- Lifting point inside a tall, hollow sheet-steel case; two per case share its weight.
- Spans the case's inside depth of 248 mm between two 1.0 mm skins and is fixed to both.
- A shackle with a pin of up to 20 mm hooks in at mid-depth. The pin lies along the case's length.
- Load, from a fitted case of 2,000 N: 1,000 N straight up, or 1,155 N on a sling leg that leans 30° along the case's length.
- Reached from above through a hatch 180 mm wide.
- Indoors, in a dry electrical space.
- 800 a year.

The slanting leg decides the section. Its sideways part is 1,155 x 0.5 = 578 N at the middle of a 248 mm span, or 36 N m. A flat plate 80 mm high and 2 mm thick, with a 25 mm eye, would see about 980 MPa.

Flanges 25 mm deep along both long edges bring this down to about 55 MPa. The upright 1,000 N adds about 11 MPa, since the plate stands on edge.

The ends are flanged too. They give each thin skin a broad face to weld to, so the load does not enter along one sheet edge. The part is laser-cut from 2 mm galvanised steel and folded. The eye leaves 5 mm of play round a 20 mm pin, and 6 mm round one of 19 mm.

The shackle has to straddle the upper flange, so not every one with a pin under 20 mm goes on: its jaw must be wider than 25 mm. The usual bow shackle with a 16 mm pin has only about 21 mm. Lift with the next size, which has a 19 mm pin and a jaw of about 27 mm, and state this size in the lifting instructions.

The part in build123d (millimetres):

```python
"""Lifting bar, drawn lying on its web: x runs across the case's depth, y along the bar's height and z along the case's length. The origin is the middle of the eye, on the web's outer face."""

from build123d import *

LENGTH = 2000
CASE = 250  # thickness of a side case
SHEET = 1.0
PLATE = 2.0
FLANGE = 25  # depth of all four flanges, over the web's thickness


def grown(size, by):
    return size[0] + 2 * by, size[1] + 2 * by


DECK = (LENGTH - 2 * SHEET, CASE - 2 * SHEET)
LIFT_W = 80
LIFT_EYE = 25
MIDDLE = [(0, 0)]


def folded(path, t, radii):
    """The section of a strip that is folded along path, with the metal on its left; radii: inside, one for all corners or one for each."""
    points = [Vector(p) for p in path]
    ways = [(b - a).normalized() for a, b in zip(points, points[1:])]
    lefts = [Vector(-w.Y, w.X) for w in ways]
    far = [p + (a + b) * (t / (1 + a.dot(b))) for p, a, b in zip(points, lefts[:1] + lefts, lefts + lefts[-1:])]
    turns_left = [a.cross(b).Z > 0 for a, b in zip(ways, ways[1:])]
    radii = radii if isinstance(radii, tuple) else [radii] * len(turns_left)
    with BuildSketch() as section:
        with BuildLine():
            FilletPolyline(points, radius=[r + t * left for r, left in zip(radii, turns_left)])
            FilletPolyline(far, radius=[r + t * (not left) for r, left in zip(radii, turns_left)])
            Line(points[0], far[0])
            Line(points[-1], far[-1])
        make_face()
    return section.sketch


def channel(wide, high, t, r, lip=0):
    path = [(-wide / 2, high), (-wide / 2, 0), (wide / 2, 0), (wide / 2, high)]
    return folded([(lip - wide / 2, high), *path, (wide / 2 - lip, high)] if lip else path, t, r)


def along_x(section, length):
    extrude(Plane.YZ * section, length / 2, both=True)


def along_y(section, length):
    extrude(Plane.XZ * section, length / 2, both=True)


def tray(size, high, t, r):
    """A pan on z = 0 with four flanges and relieved corners."""
    floor = grown(size, -r - t)
    along_y(channel(size[0], high, t, r), floor[1])
    along_x(channel(size[1], high, t, r), floor[0])


def holes(d, spots=MIDDLE, on=Plane.XY, reach=5):
    with Locations(*[on.location * Pos(*spot) for spot in spots]):
        Cylinder(d / 2, 2 * reach, mode=Mode.SUBTRACT)


with BuildPart() as bar:
    tray((DECK[1], LIFT_W), FLANGE, PLATE, PLATE)
    holes(LIFT_EYE)

result = bar.part
```
